This part holds a motor's encoder together. Zero is the seat on the rear plate, on the axis; Z points away from it.

- Seat: a recess 41 mm across, 2.5 mm deep. The part turns ±10° in it, then is clamped at M2.5 threads at (±14.8, 0).
- Emitter: 4.7 mm across, at (0, -11), pointing along Z. Its 5.4 mm rim and its wires lie under the base, in a pocket in the seat 11 mm wide and 2 mm deep that reaches 19 mm from the axis at -Y.
- Glass disc: 26 mm across, spinning at Z 10 to 11 on a 13 mm hub. Loose wires must not reach it.
- Circuit board: underside at Z 13. At radius 17.5 it has screw holes at 45° and 225°, a 2.05 mm hole at 315° and a matching slot at 135°.
- Wires pass the base beyond radius 16.5, 11.5 mm wide at +Y and 6 mm at -Y.
- A 1.5 mm key reaches the hub at Z 6, from 25°.

It gets to 110 °C. 3,000 a year.

So many small features in one piece call for a moulding. PBT with 30% glass keeps its size at 110 °C. Everything draws along Z, so two mould plates are enough.

The base is 40.8 mm across and 2 mm thick, and turns in the recess with 0.2 mm of play. Curved slots 2.7 mm wide give the ±10°.

A wall 1.4 mm thick at its foot rises to the board and runs round the disc. On the +Y and -Y sides it steps in to a 15 mm inner radius, between the disc and the wires. The board is the lid. The wall's one gap is a slot at 25°, away from the wires, for the key.

Four posts carry the board. Two have 2 mm pegs that place it, and two have pilot holes for screws. The posts are cored from below to keep the plastic thin. A short tube holds the emitter upright.

The gate sits on a flat 19 mm from the axis, so its stub cannot rub in the recess.

The part in OpenSCAD (millimetres):

```openscad
// Encoder carrier. Its wall runs all round the disc, and the board is its lid.

$fn = 96;
EPS = 0.01;

EDGE = 0.3;
MOULD_DRAFT = 1;
GLUE_GAP = 0.06;
FLANGE_T = 7;
HOUSING_L = 112;
PLATE_Y = FLANGE_T + HOUSING_L;
PLATE_T = 5.5;
ENCODER_Y = PLATE_Y + PLATE_T;
ENCODER_D = 41;
ENCODER_PLAY = 0.2;  // with the pegs, the sensor lies within 0.13 of the tracks and may be 0.2 off
SET_SCREW_Y = 130.5;
TRACK_R = 11;
CARRIER_H = 13;
CARRIER_BASE = 2;
CARRIER_WALL = 1.4;
CARRIER_HOLE = 14;
GUARD_R = 15;  // at +Y and -Y, the wall passes between the disc and the leads
KEY_SLOT_W = 2.4;  // for the set screw's key
KEY_SLOT_ANGLE = 25;
CLAMP_R = 14.8;
CLAMP_SWING = 10;
CLAMP_SLOT = 2.7;
POST_R = 17.5;
POST_D = 5.4;
POST_CORE = 2.8;
POST_PILOT = 1.8;
POST_PILOT_L = 7;
SCREW_POSTS = [45, 225];
PEG_POSTS = [135, 315];
PEG_D = 2;
PEG_H = 2;
NOTCH_R = 16.5;  // for the leads of thermostat and emitter
TOP_NOTCH_W = 11.5;
BOTTOM_NOTCH_W = 6;
NOTCH_CORNER = 1;
GATE_FLAT = 19;  // from the axis, beside the notch at -Y: the gate's vestige stays clear of the ring that the carrier turns in
EMITTER_D = 4.7;
EMITTER_TUBE_D = 7.4;
EMITTER_TUBE_H = 4.5;

function lean(height, draft) = height * tan(draft);

function polar(r, angle) = [r * cos(angle), r * sin(angle)];

rim = (ENCODER_D - ENCODER_PLAY) / 2;
rise = CARRIER_H - CARRIER_BASE;
taper = lean(rise, MOULD_DRAFT);

// A drafted post or core pin, widest at its start.
module pin(d, start, length) {
    translate([0, 0, start])
        cylinder(h = length, r1 = d / 2, r2 = d / 2 - lean(length, MOULD_DRAFT));
}

module lead_notch(width) {
    translate([-width / 2, NOTCH_R])
        offset(r = NOTCH_CORNER) offset(delta = -NOTCH_CORNER)
            square([width, NOTCH_R]);
}

module lead_notches() {
    lead_notch(TOP_NOTCH_W);
    rotate(180) lead_notch(BOTTOM_NOTCH_W);
}

module clamp_slots(width) {
    for (side = [0, 180]) rotate(side) {
        polygon([
            for (a = [-CLAMP_SWING : 2 : CLAMP_SWING]) polar(CLAMP_R + width / 2, a),
            for (a = [CLAMP_SWING : -2 : -CLAMP_SWING]) polar(CLAMP_R - width / 2, a)
        ]);
        for (a = [-CLAMP_SWING, CLAMP_SWING])
            rotate(a) translate([CLAMP_R, 0]) circle(d = width);
    }
}

module disc() {
    rotate_extrude()
        polygon([
            [CARRIER_HOLE / 2, 0],
            [rim - EDGE, 0],
            [rim, EDGE],
            [rim, CARRIER_BASE],
            [CARRIER_HOLE / 2, CARRIER_BASE]
        ]);
}

// A quarter of the wall, its foot sunk into the disc.
module wall(r, angle) {
    rotate([0, 0, angle])
        rotate_extrude(angle = 90)
            polygon([
                [r, CARRIER_BASE],
                [r + CARRIER_WALL / 2, CARRIER_BASE - EPS],
                [r + CARRIER_WALL, CARRIER_BASE],
                [r + CARRIER_WALL - taper, CARRIER_H],
                [r + taper, CARRIER_H]
            ]);
}

module key_slot() {
    bottom = SET_SCREW_Y - ENCODER_Y - KEY_SLOT_W / 2;
    rotate([0, 0, KEY_SLOT_ANGLE]) rotate([90, 0, 90])
        linear_extrude(ENCODER_D)
            polygon([
                [KEY_SLOT_W / 2, bottom],
                [KEY_SLOT_W / 2 + taper, CARRIER_H + EPS],
                [-KEY_SLOT_W / 2 - taper, CARRIER_H + EPS],
                [-KEY_SLOT_W / 2, bottom]
            ]);
}

module post() {
    pin(POST_D, CARRIER_BASE - EPS, rise + EPS);
}

module peg() {
    translate([0, 0, CARRIER_H - EPS])
        cylinder(h = PEG_H - EDGE + EPS, d = PEG_D);
    translate([0, 0, CARRIER_H + PEG_H - EDGE])
        cylinder(h = EDGE, r1 = PEG_D / 2, r2 = PEG_D / 2 - EDGE);
}

module carrier() {
    difference() {
        union() {
            disc();
            for (angle = PEG_POSTS) {
                wall(rim - CARRIER_WALL, angle);
                translate(polar(POST_R, angle)) {
                    post();
                    peg();
                }
            }
            for (angle = SCREW_POSTS) {
                wall(GUARD_R, angle);
                translate(polar(POST_R, angle)) post();
            }
            translate([0, -TRACK_R])
                pin(EMITTER_TUBE_D, CARRIER_BASE - EPS, EMITTER_TUBE_H - CARRIER_BASE + EPS);
        }

        key_slot();

        for (angle = PEG_POSTS)
            translate(polar(POST_R, angle))
                pin(POST_CORE, -EPS, rise + EPS);

        for (angle = SCREW_POSTS)
            translate(polar(POST_R, angle)) {
                pin(POST_CORE, -EPS, CARRIER_H - POST_PILOT_L + EPS);
                translate([0, 0, -EPS])
                    cylinder(h = CARRIER_H + 2 * EPS, d = POST_PILOT);
            }

        translate([0, -TRACK_R, -EPS])
            cylinder(h = EMITTER_TUBE_H + 2 * EPS, r = EMITTER_D / 2 + GLUE_GAP);

        translate([0, 0, -EPS])
            linear_extrude(CARRIER_BASE + 2 * EPS) {
                lead_notches();
                clamp_slots(CLAMP_SLOT);
            }

        translate([-ENCODER_D / 2, -GATE_FLAT - ENCODER_D, -EPS])
            cube([ENCODER_D, ENCODER_D, CARRIER_H]);
    }
}

carrier();
```
